A motor drive board in a robot joint sheds 8 W from its underside. This part leads the heat to the cast housing. Origin: joint axis, with z = 0 on the housing's ledges.

- Ledges: two arcs, 122° to 160° and mirrored, inside a wall of radius 70 about x = −16. M3 threads at 134° and 154°, radius 66.9.
- Board underside at z = 4.5. A soft pad, 14 × 44 × 2 mm, centred at x = −25, is to be squeezed by a quarter.
- Keep clear of: a 33 mm round carrier on the axis; hexagon spacers, 5 mm across flats, at x = −29, y = ±29; solder pins beyond x = −33 within y = ±11; leads beyond x = −52 within y = ±22.
- No more than 15 K between pad and ledges.
- 400 a year.

The squeezed pad takes 1.5 of the 4.5 mm, so the plate is 3 mm thick. It is flat, so a laser cuts it from sheet with no tool.

Two wings run from under the pad to the ledges. Each carries 4 W over about 50 mm and is about 30 mm wide. In 1050, at about 225 W/mK, that costs 4 × 0.05 / (225 × 0.003 × 0.03) = 10 K. A harder alloy such as 5052 conducts little more than half as well and would pass 15 K.

Between the wings the plate narrows to a 15 mm strip, which backs the pad and leaves the pins and leads free. Its straight edge at x = −17.5 clears the carrier by 1 mm. Two 7 mm holes pass the spacers.

The M3 screws stand 2.8 mm from the outer edge. A closed hole would leave a sliver of 1.1 mm, so the screws get slots that are open to the edge.

CAD program (build123d, mm):

```python
"""Heat plate."""

import math
from types import SimpleNamespace as Sizes
from build123d import *

BOLTS = 8  # screws in a bolt circle, unless a drive says otherwise
CLEAR = {2.2: 2.4, 3: 3.4, 4: 4.5, 5: 5.5, 6: 6.6, 8: 9, 10: 11}
FLANGE_DISC = 8
ADAPTER = 9
MOTOR_BACK = 9
MOTOR_BEARING = 7
BRAKE = 15
BRAKE_FLANGE = 3
POST = 20
POSTS = 4
BOARD = 1.6
CARRIER = 6
AIR_GAP = 0.7
WAVE_SPRING, SHIM = 0.5, 0.3  # the shim is chosen so that the gear's thrust flattens the spring after 0.1


def stacked(j):
    """Adds the height of each layer of a drive to its sizes."""
    j.bearing_z = FLANGE_DISC + 1
    j.web_z = j.bearing_z + j.bearing_width
    j.ring_z = j.web_z + j.web
    j.cup_z = j.web_z + 2
    j.gear_z = j.ring_z + j.ring
    j.adapter_z = j.gear_z + j.gear_width
    j.journal_z = j.adapter_z - 1
    j.wave_z = j.journal_z - j.wave_width
    j.hub_z = j.journal_z - j.wave_seat
    j.shaft_start = j.hub_z - j.shaft_nose
    j.key_z = j.journal_z - j.wave_seat / 2
    j.motor_z = j.adapter_z + ADAPTER
    j.front_z = j.motor_z + 1
    j.stack_z = j.front_z + MOTOR_BEARING + j.stack_gap
    j.wall_z = j.stack_z + j.stack + j.winding + 1
    j.rear_z = j.wall_z - WAVE_SPRING - SHIM
    j.brake_z = j.wall_z + MOTOR_BACK
    j.shaft_end = j.brake_z + BRAKE + 3.5
    j.reader_z = j.brake_z + BRAKE_FLANGE + POST
    j.code_z = j.reader_z - AIR_GAP
    j.tube_end = j.code_z + j.nut[1] + 0.7
    j.board_z = j.reader_z + BOARD + CARRIER
    j.board_top = j.board_z + BOARD
    return j


LARGE = stacked(Sizes(  # base and elbow: size 32 strain wave set, 85 x 30 motor
    name="Large", size=32, ratio=120, rated=281, peak=459,
    pilot=40, link_wall=14, link_circle=70, link_screw=(6, 30), dowel=(8, 16), dowel_radius=43, dowel_angles=(0, 135),
    seal=100, bearing_bore=55, bearing_split=87, bearing=120, bearing_width=15, case_circle=105, case_screw=(5, 30),
    web=8, web_bore=96, ring=18, ring_d=120, ring_bore=90, lug_angles=(),
    gear=110, gear_pilot=90, gear_circle=100, gear_width=20, gear_screw=(5, 45), gear_bolts=16,
    cup=82, boss=52, boss_bore=26, boss_height=5, cup_circle=40, cup_screw=(8, 16), cup_pin=(5, 10), cup_pin_circle=45,
    wave_width=14, wave_seat=20, wave_hub=38,
    motor=91, stator=85, rotor=52, rotor_bore=42, stack=30, stack_gap=3, winding=7, motor_screw=(4, 12),
    journal=30, journal_bearing=42, shim_bore=30, shaft=28, shaft_nose=7, flat=13, shaft_bore=21,
    tube=20, tube_bore=14, tube_spigot=18, tube_seal=(26, 4), tube_journal=17, tube_bearing=23, tube_flat=7.9, nut=(28, 5),
    post_circle=82, brake_disc=60, lead_radius=36, lead_hole=10, motor_ring=56, output_ring=40,
    board=116, board_stretch=0, board_back=48, board_hole=13, hole_ends=(-19, 26), upright=False, notch=24,
    inner_mouth=38, outer_mouth=34, bus_inlet=(-5, -28), wrist_outlet=(7.5, -29), power_lane=0.8, thin_lane=(3, -2.7), power_arch=8, thin_arch=4,
    clips=((60.5, -6.5), (58, 17.5)), contacts=10, power_rise=3.7, power=6, lead=3, lead_cores=(-1, 0, 1), lead_pitch=6.5, lead_rise=4, lead_plug=14, lead_apart=20,
    grams=dict(inner=380, outer=620, circular=520, flex=130, wave=240, stator=600, rotor=175, brake=340, disc=60)))
HEAVY = stacked(Sizes(**vars(LARGE) | dict(  # shoulder: size 40 strain wave set, with the large drive's motor, brake, encoders and board
    name="Shoulder", size=40, ratio=160, rated=420, peak=600,
    link_circle=82, dowel_radius=49,
    seal=110, bearing_bore=65, bearing_split=100, bearing=130, case_circle=120, case_screw=(5, 35),
    web_bore=111, ring=22, ring_d=135, ring_bore=105, lug_angles=(34, -34),
    gear=135, gear_pilot=108, gear_circle=120, gear_width=25, gear_screw=(6, 55),
    cup=102, boss=64, boss_bore=32, boss_height=6, cup_circle=50, cup_screw=(10, 20), cup_pin=(6, 12), cup_pin_circle=56, wave_width=17,
    grams=dict(inner=470, outer=610, circular=980, flex=260, wave=460))))
SMALL = stacked(Sizes(  # wrist 1 and wrist 2: size 20 strain wave set, 50 x 14 motor
    name="Small", size=20, ratio=100, rated=40, peak=107,
    pilot=25, link_wall=10, link_circle=45, link_screw=(4, 25), dowel=(4, 12), dowel_radius=28, dowel_angles=(0,),
    seal=65, bearing_bore=35, bearing_split=58, bearing=80, bearing_width=12, case_circle=70, case_screw=(3, 20),
    web=6, web_bore=60, ring=11, ring_d=80, ring_bore=54, lug_angles=(),
    gear=70, gear_pilot=54, gear_circle=62, gear_width=14, gear_screw=(3, 35), gear_bolts=16,
    cup=51, boss=32, boss_bore=16, boss_height=4, cup_circle=24, cup_screw=(5, 12), cup_pin=None,
    wave_width=9, wave_seat=12, wave_hub=30,
    motor=56, stator=50, rotor=35, rotor_bore=29, stack=14, stack_gap=5.5, winding=4.5, motor_screw=(3, 12),
    journal=25, journal_bearing=37, shim_bore=26, shaft=22, shaft_nose=5.5, flat=10.2, shaft_bore=15,
    tube=14, tube_bore=9, tube_spigot=12, tube_seal=(20, 3), tube_journal=12, tube_bearing=18, tube_flat=5.4, nut=(22, 4),
    post_circle=48, brake_disc=37, lead_radius=21.7, lead_hole=4.5, motor_ring=41, output_ring=31,
    board=70, board_stretch=16, board_back=44, board_hole=14, upright=True, inner_mouth=20, outer_mouth=19.3, notch=0,
    clips=((37.5, -6.5), (37.5, 6.5)), contacts=2, power_rise=9.9, power=3, lead=3, lead_cores=(0,), lead_pitch=3.5, lead_rise=3, lead_plug=10, lead_apart=14.5,
    grams=dict(inner=135, outer=205, circular=150, flex=45, wave=85, stator=100, rotor=32, brake=120, disc=20)))
LARGE.kin, HEAVY.kin, SMALL.kin = LARGE, LARGE, SMALL  # whose motor a drive takes
HEAT_PLATE = Sizes(sheet=3, inner=-17.5, root=40, pins=(-32.5, 11.5), leads=(-52, 22.5), corner=1.5, play=0.3, spacer_hole=7, screw=(3, 10), screw_inset=3.1)
LEDGE = Sizes(width=8.5, height=8, cutter=12, skim=0.5, gate=136, gate_at=10)  # the gate lets the shoulder's wide rings pass
VENT_COVER = Sizes(d=148, bulge=16, depth=24, slant=0, edge=12, housing_wall=4.5, screw=(4, 12), seat=3.5, screw_inset=9,
                   screw_angles=HEAVY.lug_angles[:1], slots=7, slot=3, slot_first=-15, slot_pitch=9.3, panel_inset=13, panel_end=-23, panel_depth=1.5,
                   ribs=(0, 110, -110), ledge=(122, 160), ledge_screws=(134, 154))  # angles of ribs and ledges


def polar(radius, angle):
    return radius * math.cos(math.radians(angle)), radius * math.sin(math.radians(angle))


def circle_of(d, count=BOLTS, start=0):
    return [polar(d / 2, start + 360 * k / count) for k in range(count)]


def in_bulge(c, radius, angle):
    """A point at radius and angle from the centre of the outline's back."""
    x, y = polar(radius, angle)
    return x - c.bulge, y


def ledge_wall(c):
    """Radius to which the wall is skimmed over a ledge."""
    return c.d / 2 - c.housing_wall + LEDGE.skim


def plate_screws(c):
    """x, y and outward angle of each of a heat plate's screws."""
    return [(*in_bulge(c, ledge_wall(c) - HEAT_PLATE.screw_inset, side * a), side * a) for a in c.ledge_screws for side in (1, -1)]


def post_places(j):
    return circle_of(j.post_circle, POSTS, 45)


def heat_plate_outline(c):
    """Two wings from under the pad to the ledges; the motor's pins and the leads pass between them."""
    p, r = HEAT_PLATE, ledge_wall(c) - HEAT_PLATE.play
    first, last = (in_bulge(c, r, angle) for angle in c.ledge)
    with BuildSketch() as outline:
        with BuildLine():
            Polyline(last, p.leads, (p.leads[0], p.pins[1]), p.pins, (p.pins[0], 0), (p.inner, 0), (p.inner, p.root), first)
            RadiusArc(first, last, -r)
        make_face()
        mirror(about=Plane.XZ)
        fillet([v for v in outline.vertices() if abs(v.Y) > 1], p.corner)
        with Locations(*post_places(LARGE)):
            Circle(p.spacer_hole / 2, mode=Mode.SUBTRACT)
        with Locations(*[Pos(x, y) * Rot(0, 0, angle) * Pos(p.screw_inset / 2, 0) for x, y, angle in plate_screws(c)]):
            SlotCenterToCenter(p.screw_inset, CLEAR[p.screw[0]], mode=Mode.SUBTRACT)
    return outline.sketch


c = VENT_COVER

with BuildPart() as part:
    extrude(heat_plate_outline(c), amount=HEAT_PLATE.sheet)

result = part.part
```
